- Upper shell of a prosthetic hand, over the wearer's remaining hand. 30 a year.
- Datum: wrist axis, X to the fingers, Y to the thumb, Z up; mm.
- Foam-lined hand: 72 wide, shoulders R21, top z 35, falling 25° beyond x 39. Its sides turn in 20° below z 0. It ends at x 69 by the plate, and leans back 17.5° from there up. Its heel is narrower: within y ±31.8 up to z 7.7, and within y 29.5 on the thumb's side behind x 20.
- Forearm arms, on a gauntlet: outer faces y ±36.6, ends R7.5, swinging 30° down from the stops, where the gauntlet rises 46° to the rear. Posts 5 × 9 at y ±37.7.
- Four finger tongues: 10.2 wide, R7, at x 84, y ±9.75 and ±29.25, swinging 0 to 100°. One post 5 × 75.
- Lower plate at z −7.5. Screws 2.5, entering 13, at (21.5, −34.5), (36, ±34.5), (27.5, 34.5), (70, ±32.8).
- Forearm stops meet it at x 10.4, z 41.3, y ±5.8 to ±11.5: 102 N each, 29° below X.
- Finger cords, 1 thick, enter at x 15.5, z 38, y ±3 and ±17, and pass under the knuckles. Thumb cord: (9.5, 32.8, 19.5), bending at (16.5, 34.5, 14.5), then down into the plate at (13.8, 32.3), to the thumb in the plate's boss. Elastics, 2 thick, pass 4.8 above the knuckles and are knotted behind them.
- One finger: 25 N backward or 30 N sideways, 73 ahead of its knuckle. Hook: 110 N.

A shell open below prints flat on its rim, with support mainly under the roof, so I make it in ABS that way and drill the pivots and screw pilots afterwards.

The finger positions fix the front. Each socket is 11 mm wide for a 10.2 mm tongue, which leaves lugs of 8.5 mm between fingers and 4 mm at the sides, or 2.5 mm under the post's heads. The socket's rear wall is the open stop. With 25 N backward it takes 25 × 73 / 4.75 ≈ 380 N, so the knuckle bar stands right behind it. Pockets lighten the bar between the cords.

The finger cords pass under a bridge, then along open grooves with two 12 mm bends, and down a riser to each knuckle. Open grooves are easy to clean and thread. The two middle cords have no groove between their bends, where they cross the window in the back. The first bend ends 2.4 mm down the slope and the second begins at 18.2 mm, so the window runs from 2.5 to 18 mm where the cords cross it. If it were 2 mm longer at each end, it would cut into the bends, and the cord would turn about 10° over a sharp edge and fray. The sunken back ahead starts inside the window, so that no thin lip is left at its front edge. The thumb's cord runs down inside a pillar by the ear.

The ears are 5 mm thick and blend into the dome. Two lugs on the bridge meet the forearm's stops. Bosses inside the flanks give the four rear plate screws their depth.

The model, in FreeCAD:

```python
"""Palm."""

import math
import FreeCAD as App
import Part
from FreeCAD import Vector

X, Y, Z = Vector(1, 0, 0), Vector(0, 1, 0), Vector(0, 0, 1)
PALM_L = 84  # wrist axis to knuckle axis
FINGER_PITCH = 19.5
FINGERS = ("little", "ring", "middle", "index")
DIGITS = (*FINGERS, "thumb")
THUMB_AT = (13.5, 43, -17.3)  # in the boss at the heel of the hand
THUMB_SPREAD, THUMB_ROLL, THUMB_DROOP = 70, 57, 8  # open, the thumb stands out sideways; it is rolled so that it closes forward, down and inward
WRIST_REST = -46
KNUCKLE_TRAVEL = 100
BORE_D = 5.3
HEAD_SEAT_D = 10
WRIST_POST_L = 9
KNUCKLE_POST_L = 75
END_PLAY = 0.4  # a barrel is longer than its stack, so tightening cannot clamp a joint
SIDE_PLAY, SWING_PLAY, LEAD_IN = 0.4, 0.5, 0.4
CHANNEL_D = 2.2
ELASTIC_WAY_D = 2.4
KNOT_D = 4.5
KNOT_POCKET_D = 5
MOUTH_D, MOUTH_L, ELASTIC_MOUTH_D = 4, 3.5, 3.2
ELASTIC_Z = 4.8
GUIDE_X, LIP_R = 10, 2.5  # seen from above, the tendon crosses its finger's middle line this far behind the pivot; it bends round a lip of this radius
FINGER_R = 7
KNUCKLE_TONGUE_W = 10.2
LUG_R = FINGER_R + SWING_PLAY
RIM_Z = -LUG_R
PALM_ROWS = [(9, 38.5, 39.5, 3), (20, 39.5, 41.5, 3.15), (31, 39.8, 40.5, 2.8), (42, 39.5, 38, 2.55), (53, 39, 34, 2.6), (64, 38.7, 27.5, 2.9), (74, 38.2, 16.3, 4), (83, 37.2, 7, 4.4)]
PALM_WIDEST_Z, PALM_TUCK = 1, 2.2  # below its widest line the flank turns in toward the plate
PALM_REAR = [(11, RIM_Z - 1), (11, 11), (16, 27), (17, 50)]
PALM_ROOM_HALF, PALM_ROOM_R, PALM_ROOM_TOP, PALM_ROOM_TUCK = 36, 21, 35, 20  # and how steeply its sides turn in, to a thick rim
PALM_KINK_X, PALM_SLOPE = 39, 25
PALM_ROOM_END, PALM_END_LEAN, PALM_END_R = 69, 17.5, 7  # the smooth wall ahead of the wearer's hand, at the rim
BAR_POCKET_W, BAR_POCKET_PITCH, BAR_POCKET = 11.4, 19, [(71.2, RIM_Z - 1), (74, RIM_Z - 1), (74, 13), (65, 22), (62.5, 19.3)]  # and their side view
LUG_POCKET_W, LUG_POCKET = 5, [(73, RIM_Z - 1), (79, RIM_Z - 1), (79, 7), (73, 13.5)]  # they run on into the three middle lugs
KNUCKLE_W, KNUCKLE_BAR_L, EDGE_R = 77.5, 8, 1.5
EAR_OUT, EAR_T, EAR_BORE_D = 42, 5, 5.2
EAR_ROWS, EAR_EDGE_R = [(4, 37, 41.7, 7.3), (11, 36.5, 41.7, 12.5), (23, 34, 41, 10.5), (35, 33, 37, 3)], 3  # the root blends into the dome: (x, inside, outside, top)
EAR_PAD = [(7, RIM_Z, 2), (7, LUG_R, 2), (-5, LUG_R, 7), (-11, RIM_Z, 3.5)]  # (x, z, corner radius)
ARM_SWING_R = 14  # inside each ear, for the gauntlet's arm
WINDOW, WINDOW_R = [(2.5, 14.2), (23.5, 21), (23.5, 15.5), (18, 14.5)], 1.5  # (down the slope from the kink, half width): it keeps clear of the middle tendons' bends, and its front corners run on
APRON, APRON_HALF = [(55, 30.3), (59.7, 29.1), (70, 21.8), (62, 37), (55, 37)], 15.5  # between them the back is sunk toward the knuckles, from inside the window on; side view
SCOOP_HALF, SCOOP_R, SCOOP_Z = 13, 2.5, 38  # the back is sunk between bridge and window
RIB_W, RIB_EDGE_R, RIB = 7.4, 2.4, [(22, 18, 35.2), (35, 21.1, 34.3), (47, 23.6, 31.4), (57, 25.8, 25.4), (65, 28.4, 16.4), (70, 30.5, 4)]
SHOULDER_SLOT, SHOULDER_SLOT_ON = (22, 3.5), [(44.5, 30.5, 28.5), (6, 1, -3), (2, 6, 6)]  # its middle, its length's direction and the wall's normal
ANCHOR_TILT = 29  # of each elastic's way up to its knot behind the knuckle
PALM_KNOT_X = -17  # behind the pivot
FLANK_HOLES, FLANK_HOLE_D = [(51, 3), (53, -2)], 2.5
BRIDGE_X, BRIDGE_END, BRIDGE_Z, BRIDGE_Y = 15.5, 25, 38, (-17, -3, 3, 17)  # where the fingers' tendons leave the palm
TENDON_CRESTS = {"inner": [(40, 37.2), (61, 27.5)], "outer": [(41, 36.5), (61, 25)]}  # (x, z) of the two bends on the back
GROOVE_SIDE = [(CHANNEL_D / 2, 0), (CHANNEL_D / 2, 1.6), (3.2, 4), (3.2, 7)]  # (beside, above the tendon): its edges are chamfered
CREST_R, SOCKET_LIP = 12, (-11, -5.1)  # a straight riser leads down from the second to the lip behind the pivot
THUMB_WAY, THUMB_BEND_R = [(9.5, 32.8, 19.5), (16.5, 34.5, 14.5)], 5  # the thumb's tendon enters lower, and so is drawn less far
PILLAR, PILLAR_W, PILLAR_R = [(RIM_Z - 1, 10, 17.5, 29.5), (22.8, 11.5, 20, 30)], 8, 2  # it runs down inside a pillar by the ear: (z, rear, front, inside)
PLATE_REAR_SCREWS = [(x, side * 34.5) for side, places in ((-1, (21.5, 36)), (1, (27.5, 36))) for x in places]  # beside the heel of the hand, and clear of the thumb's boss
PLATE_FRONT_SCREWS = [(70, side * 32.8) for side in (-1, 1)]
PLATE_SCREWS = PLATE_REAR_SCREWS + PLATE_FRONT_SCREWS
PLATE_BOSS_R = 2.7
PLATE_PILOT_D = 2
PLATE_PILOT_L = 13.7
WRIST_Y = EAR_OUT + END_PLAY / 2 - WRIST_POST_L / 2  # the middle of each wrist post; the rim of its head is sunk in the arm
STOP_AT, STOP_TILT, STOP_EDGE_R = (-22.5, 0, 36.2), 17, 1  # in the gauntlet's axes, which WRIST_REST turns to the palm's: the middle of its faces, and the slope of the thrust
STOP_LUG = [(0, 5.5, 11.8, -2.4, 2.4), (14, 5.3, 15, -2.6, 3)]  # (along the thrust, inside, outside, underside, top)
STOP = App.Placement(Vector(*STOP_AT), App.Rotation(Y, -STOP_TILT))
ROOF = Vector(PALM_KINK_X, 0, PALM_ROOM_TOP)
FORKS = {name: App.Placement(Vector(PALM_L, (k - 1.5) * FINGER_PITCH, 0), App.Rotation()) for k, name in enumerate(FINGERS)}
FORKS["thumb"] = App.Placement(Vector(*THUMB_AT), App.Rotation(Z, THUMB_SPREAD) * App.Rotation(X, -THUMB_ROLL) * App.Rotation(Y, THUMB_DROOP))


def bend(before, corner, after, radius):
    """Where a bend at a corner begins, its middle, and where it ends."""
    into, out = (corner - before).normalize(), (after - corner).normalize()
    half = into.getAngle(out) / 2
    lead = radius * math.tan(half)
    middle = corner + (out - into).normalize() * (radius / math.cos(half) - radius)
    return corner - into * lead, middle, corner + out * lead


def bent_path(here, bends):
    """The edges of a way from here through its bends."""
    path = []
    for start, middle, end in bends:
        path.append(Part.LineSegment(here, start).toShape())
        if (end - start).Length > 1e-6:
            path.append(Part.Arc(start, middle, end).toShape())
        here = end
    return path


def outline(corners, *radii):
    """A closed wire round the corners, each rounded to its radius; a single radius serves them all."""
    count = len(corners)
    bends = [bend(corners[k - 1], corners[k], corners[(k + 1) % count], radii[k % len(radii)]) for k in range(count)]
    return Part.Wire(bent_path(bends[-1][2], bends))


def section_at(here, ahead, corners, radius=0):
    """A section square to a way, through corners given as (beside, above) the way."""
    across = Z.cross(ahead).normalize()
    up = ahead.cross(across)
    return outline([here + across * beside + up * above for beside, above in corners], radius)


def slab(side, width, y=0, radius=0):
    """A side view, (x, z), given a width about y."""
    corners = [Vector(x, y - width / 2, z) for x, z in side]
    return Part.Face(outline(corners, radius)).extrude(Vector(0, width, 0))


def slot(start, end, radius, normal):
    """A face with round ends about its two centres."""
    along = (end - start).normalize() * radius
    beside = normal.cross(along)
    return Part.Face(Part.Wire([
        Part.LineSegment(start - beside, end - beside).toShape(),
        Part.Arc(end - beside, end + along, end + beside).toShape(),
        Part.LineSegment(end + beside, start + beside).toShape(),
        Part.Arc(start + beside, start - along, start - beside).toShape(),
    ]))


def half_space(placement, size=400):
    """A block large enough to stand for all that is above a plane."""
    return Part.makeBox(size, size, size, Vector(-size / 2, -size / 2, 0)).transformed(placement.toMatrix())


ABOVE_RIM = half_space(App.Placement(Vector(0, 0, RIM_Z), App.Rotation()))


def arch_points(half, base, top, fullness, count=14):
    """Points of half a superellipse, from one foot over the top to the other."""
    points = []
    for k in range(count + 1):
        c, s = math.cos(k * math.pi / count), math.sin(k * math.pi / count)
        r = (abs(c) ** fullness + abs(s) ** fullness) ** (-1 / fullness)
        points.append((half * r * c, base + (top - base) * r * s))
    return points


def dome(rows, base, tuck):
    """A smooth solid through arches that spring from the level base; they run on below it, and turn in, past the rim."""
    sections = []
    for x, half, top, fullness in rows:
        foot = [(half - tuck * share**2, base + (RIM_Z - 1 - base) * share) for share in (1, 0.5)]
        points = [*foot, *arch_points(half, base, top, fullness), *[(-y, z) for y, z in foot[::-1]]]
        points = [Vector(x, y, z) for y, z in points]
        arch = Part.BSplineCurve()
        arch.interpolate(Points=points, Parameters=[float(k) for k in range(len(points))])
        sections.append(Part.Wire([arch.toShape(), Part.LineSegment(points[-1], points[0]).toShape()]))
    return Part.makeLoft(sections, True, False, False, 8).common(ABOVE_RIM)


def vault(half, radius, depth=70):
    """The section of a room for the limb: a flat top through the origin, round shoulders, upright sides."""
    corners = [Vector(0, -half, -depth), Vector(0, half, -depth), Vector(0, half, 0), Vector(0, -half, 0)]
    return Part.Face(outline(corners, 0, 0, radius, radius))


def lug(length, width):
    """A bar with round ends and eased edges, from its pivot at the origin toward -X."""
    bar = slot(Vector(-length, -width / 2, 0), Vector(0, -width / 2, 0), LUG_R, Y).extrude(Y * width)
    return bar.makeFillet(EDGE_R, [e for e in bar.Edges if abs(e.CenterOfMass.y) > width / 2 - 1e-3])


def pivot_bore(post_l, d=BORE_D):
    """The bore along Y for a binding post, with a seat for each head and a lead-in under it."""
    seat = (post_l - END_PLAY) / 2
    half = [(d / 2, seat - LEAD_IN), (d / 2 + LEAD_IN, seat), (HEAD_SEAT_D / 2, seat), (HEAD_SEAT_D / 2, seat + 6), (0, seat + 6)]
    points = [Vector(r, y, 0) for r, y in [*[(r, -y) for r, y in half[::-1]], *half]]
    return Part.Face(Part.makePolygon([*points, points[0]])).revolve(Vector(), Y, 360)


def elastic_anchor():
    """The elastic's way from the rear wall of a socket, and the pocket for its knot."""
    slant = math.radians(ANCHOR_TILT)
    pocket = Part.makeCylinder(KNOT_POCKET_D / 2, 2 * KNOT_POCKET_D, Vector(0, 0, -KNOT_POCKET_D / 2)).rotated(Vector(), Z, 90)
    pocket = pocket.makeFillet(KNOT_D / 2, [e for e in pocket.Edges if e.CenterOfMass.z < -KNOT_POCKET_D / 2 + 1e-3])
    way = Part.makeCylinder(ELASTIC_WAY_D / 2, -PALM_KNOT_X, Vector(), X).rotated(Vector(), X, 45)
    room = way.fuse(pocket).translated(Vector(PALM_KNOT_X, 0, ELASTIC_Z)).rotated(Vector(), Y, ANCHOR_TILT)
    mouth = Vector(-LUG_R, 0, (ELASTIC_Z + LUG_R * math.sin(slant)) / math.cos(slant))
    return room.fuse(Part.makeSphere(ELASTIC_MOUTH_D / 2, mouth))


def finger_socket():
    """The slot in which a link's tongue swings, whose rear wall is its open stop, with the tendon's mouth and the elastic's anchor."""
    gap = KNUCKLE_TONGUE_W + 2 * SIDE_PLAY
    room = Part.makeBox(3 * LUG_R, gap, 5 * LUG_R, Vector(-LUG_R, -gap / 2, -2.5 * LUG_R))
    closed = Part.makeBox(2 * LUG_R, gap, 2 * LUG_R, Vector(0, -gap / 2, -LUG_R)).rotated(Vector(), Y, KNUCKLE_TRAVEL)  # closed, the tongue leans back past square
    mouth_w = CHANNEL_D + 1
    mouth = Part.makeBox(-2 * SOCKET_LIP[0], mouth_w, LUG_R, Vector(SOCKET_LIP[0], -mouth_w / 2, SOCKET_LIP[1] + 0.3 - LUG_R))
    return room.fuse(closed).fuse(mouth).removeSplitter().fuse(elastic_anchor())


def tendon_corners(name):
    """The corners of a tendon's way through the palm, from its rear mouth to its digit's socket."""
    lip, end = [FORKS[name].multVec(Vector(x, 0, SOCKET_LIP[1])) for x in (SOCKET_LIP[0], -FINGER_R)]
    if name == "thumb":
        return [*[Vector(*point) for point in THUMB_WAY], lip, end]
    y = BRIDGE_Y[FINGERS.index(name)]
    side = [(BRIDGE_X, BRIDGE_Z), *TENDON_CRESTS["outer" if name in FINGERS[::3] else "inner"], (lip.x, lip.z), (end.x, end.z)]
    return [Vector(x, y + (lip.y - y) * (x - BRIDGE_X) / (PALM_L - GUIDE_X - BRIDGE_X), z) for x, z in side]  # straight, as seen from above


def tendon_bends(name):
    """Where each bend of a tendon's way begins, its middle, and where it ends."""
    corners = tendon_corners(name)
    radii = [*([THUMB_BEND_R] if name == "thumb" else [CREST_R] * 2), LIP_R + CHANNEL_D / 2]
    return [bend(*places) for places in zip(corners, corners[1:], corners[2:], radii)]


def tendon_way(name):
    """The room for a tendon: under the bridge, along an open groove on the back and down the riser. The thumb's is a short bore."""
    corners, bends = tendon_corners(name), tendon_bends(name)
    ahead = (corners[1] - corners[0]).normalize()
    path = Part.Wire([*bent_path(corners[0], bends), Part.LineSegment(bends[-1][2], corners[-1]).toShape()])
    if name == "thumb":
        section = Part.Wire(Part.Circle(corners[0], ahead, CHANNEL_D / 2).toShape())
    else:
        r = CHANNEL_D / 2
        section = section_at(corners[0], ahead, [(-r, -r), (r, -r), (r, r), (-r, r)])
    way = path.makePipeShell([section], True)
    if name != "thumb":
        start = corners[0] + ahead * ((BRIDGE_END - BRIDGE_X) / ahead.x)
        section = section_at(start, ahead, [*GROOVE_SIDE, *[(-y, z) for y, z in GROOVE_SIDE[::-1]]])
        way = way.fuse(Part.Wire(bent_path(start, bends[:-1])).makePipeShell([section], True))
    return way.fuse(Part.makeCone(MOUTH_D / 2, CHANNEL_D / 2 - 0.1, MOUTH_L, corners[0], ahead))  # a flared mouth, so that the tendon doesn't chafe


def wrist_ear():
    """The +Y ear of the palm, with its raised end pad."""
    corners = [Vector(x, EAR_OUT, z) for x, z, _ in EAR_PAD]
    pad = Part.Face(outline(corners, *[radius for _, _, radius in EAR_PAD])).extrude(Y * -EAR_T)
    pad = pad.makeFillet(1, [e for e in pad.Edges if e.CenterOfMass.y > EAR_OUT - 1e-3])
    sections = []
    for x, inside, outside, top in EAR_ROWS:
        corners = [Vector(x, inside, RIM_Z - 1), Vector(x, outside, RIM_Z - 1), Vector(x, outside, top), Vector(x, inside, top)]
        sections.append(outline(corners, 0, EAR_EDGE_R, EAR_EDGE_R, 0))
    return pad.fuse(Part.makeLoft(sections, True, False, False, 8))


def stop_jaws(rows):
    """One half of the wrist's stop: a pair of tapering struts along X, with their faces at the origin."""
    sections = []
    for x, inside, outside, underside, top in rows:
        corners = [Vector(x, inside, underside), Vector(x, outside, underside), Vector(x, outside, top), Vector(x, inside, top)]
        sections.append(outline(corners, STOP_EDGE_R))
    jaw = Part.makeLoft(sections, True, True)
    return [jaw, jaw.mirror(Vector(), Y)]


shell, section, ear = dome(PALM_ROWS, PALM_WIDEST_Z, PALM_TUCK), vault(PALM_ROOM_HALF, PALM_ROOM_R), wrist_ear()
bar, socket = lug(KNUCKLE_BAR_L, KNUCKLE_W).translated(X * PALM_L), finger_socket()
stop_at = App.Placement(Vector(), App.Rotation(Y, -WRIST_REST)) * STOP
stop_lugs = [jaw.transformed(stop_at.toMatrix()) for jaw in stop_jaws(STOP_LUG)]
sockets, ways = [socket.translated(FORKS[name].Base) for name in FINGERS], [tendon_way(name) for name in DIGITS]
bores = [pivot_bore(KNUCKLE_POST_L).translated(X * PALM_L), *[pivot_bore(WRIST_POST_L, EAR_BORE_D).translated(Y * (side * WRIST_Y)) for side in (-1, 1)]]

# bosses stand out of the walls, for the plate's screws
bosses = []
boss_top = RIM_Z + PLATE_PILOT_L + EDGE_R
for x, y in PLATE_REAR_SCREWS:
    boss = slot(Vector(x, y, boss_top), Vector(x, math.copysign(EAR_OUT, y), boss_top), PLATE_BOSS_R, Z).extrude(Z * (-2 * PLATE_PILOT_L))
    bosses.append(boss.makeFillet(EDGE_R, [e for e in boss.Edges if e.CenterOfMass.z > boss_top - 1e-3]))

# room for the wearer's hand
slope = App.Placement(ROOF, App.Rotation(Y, PALM_SLOPE))
end = App.Placement(Vector(PALM_ROOM_END, 0, RIM_Z), App.Rotation(Y, 90 - PALM_END_LEAN))
room = section.translated(X * -PALM_L).extrude(X * (3 * PALM_L)).transformed(slope.toMatrix())
room = room.cut(half_space(end))
to_end = end.inverse()
end_edges = [e for e in room.Edges if all(abs(to_end.multVec(v.Point).z) < 1e-4 for v in e.Vertexes)]
room = room.makeFillet(PALM_END_R, sorted(end_edges, key=lambda e: e.CenterOfMass.z)[1:])
room = room.common(section.translated(ROOF - X * PALM_KINK_X).extrude(X * (2 * PALM_KINK_X)))
for side in (-1, 1):
    room = room.common(half_space(App.Placement(Vector(0, side * PALM_ROOM_HALF, 0), App.Rotation(X, side * (90 - PALM_ROOM_TUCK)))))
room = room.cut(bosses)
room = room.fuse(Part.makeCylinder(ARM_SWING_R, 2 * (EAR_OUT - EAR_T), Vector(0, EAR_T - EAR_OUT, 0), Y))  # and for the gauntlet's arms

crest = Part.BSplineCurve()
crest.interpolate([Vector(*point) for point in RIB])
crest = crest.toShape()
r = RIB_W / 2
rib_section = section_at(crest.valueAt(crest.FirstParameter), crest.tangentAt(crest.FirstParameter), [(-r, -r), (r, -r), (r, r), (-r, r)], RIB_EDGE_R)
rib = Part.Wire([crest]).makePipeShell([rib_section], True)
ribs = [rib, rib.mirror(Vector(), Y)]

# vents: one in each shoulder, square to the wall
middle, along, normal = [Vector(*v) for v in SHOULDER_SLOT_ON]
normal.normalize()
reach = along.normalize() * ((SHOULDER_SLOT[0] - SHOULDER_SLOT[1]) / 2)
start = middle - normal * LUG_R
vent = slot(start - reach, start + reach, SHOULDER_SLOT[1] / 2, normal).extrude(normal * (2 * LUG_R))
vents = [vent, vent.mirror(Vector(), Y)]

sections = []
for z, rear, front, inside in PILLAR:
    corners = [Vector(rear, inside, z), Vector(front, inside, z), Vector(front, inside + PILLAR_W, z), Vector(rear, inside + PILLAR_W, z)]
    sections.append(outline(corners, PILLAR_R))
pillar = Part.makeLoft(sections, True, True)
pillar = pillar.makeFillet(EDGE_R, [e for e in pillar.Edges if e.CenterOfMass.z > PILLAR[-1][0] - 1e-3])

# the rear edge leans forward, clear of the gauntlet
rear = [Vector(x, -PALM_L, z) for x, z in PALM_REAR]
lean = Part.BSplineCurve()
lean.interpolate(rear[1:])
behind = Part.makePolygon([rear[-1], Vector(0, -PALM_L, rear[-1].z), Vector(0, -PALM_L, rear[0].z), *rear[:2]])
palm = shell.cut(Part.Face(Part.Wire([lean.toShape(), *behind.Edges])).extrude(Y * (2 * PALM_L)))
palm = palm.makeFillet(EDGE_R, [e for e in palm.Edges if e.BoundBox.XMax < PALM_REAR[-1][0] + 2 and e.BoundBox.ZMax > 0])
palm = palm.multiFuse([*ribs, bar, *stop_lugs, ear, ear.mirror(Vector(), Y)])
palm = palm.cut(room)
palm = palm.fuse(pillar)
palm = palm.common(ABOVE_RIM)
for side, width, pitch in ((BAR_POCKET, BAR_POCKET_W, BAR_POCKET_PITCH), (LUG_POCKET, LUG_POCKET_W, FINGER_PITCH)):  # pockets between the tendons' risers
    palm = palm.cut([slab(side, width, k * pitch) for k in (-1, 0, 1)])
window = [slope.multVec(Vector(x, y, -4)) for x, y in [*[(x, -y) for x, y in WINDOW], *WINDOW[::-1]]]
palm = palm.cut(Part.Face(outline(window, WINDOW_R)).extrude(slope.Rotation.multVec(Z * (2 * LUG_R))))
x, z = BRIDGE_END + 1, SCOOP_Z
scoop = [(x, z), (x + PALM_KINK_X, z), (x + PALM_KINK_X, z + LUG_R), (x, z + LUG_R)]
palm = palm.cut(slab(scoop, 2 * SCOOP_HALF, radius=SCOOP_R))
palm = palm.cut(slab(APRON, 2 * APRON_HALF))
palm = palm.cut(vents)
palm = palm.cut([Part.makeCylinder(FLANK_HOLE_D / 2, 2 * PALM_L, Vector(x, -PALM_L, z), Y) for x, z in FLANK_HOLES])
palm = palm.cut([Part.makeCylinder(PLATE_PILOT_D / 2, PLATE_PILOT_L, Vector(x, y, RIM_Z)) for x, y in PLATE_SCREWS])
palm = palm.cut([*sockets, *bores])
palm = palm.cut(ways)

result = palm.removeSplitter()
Part.show(result)
```
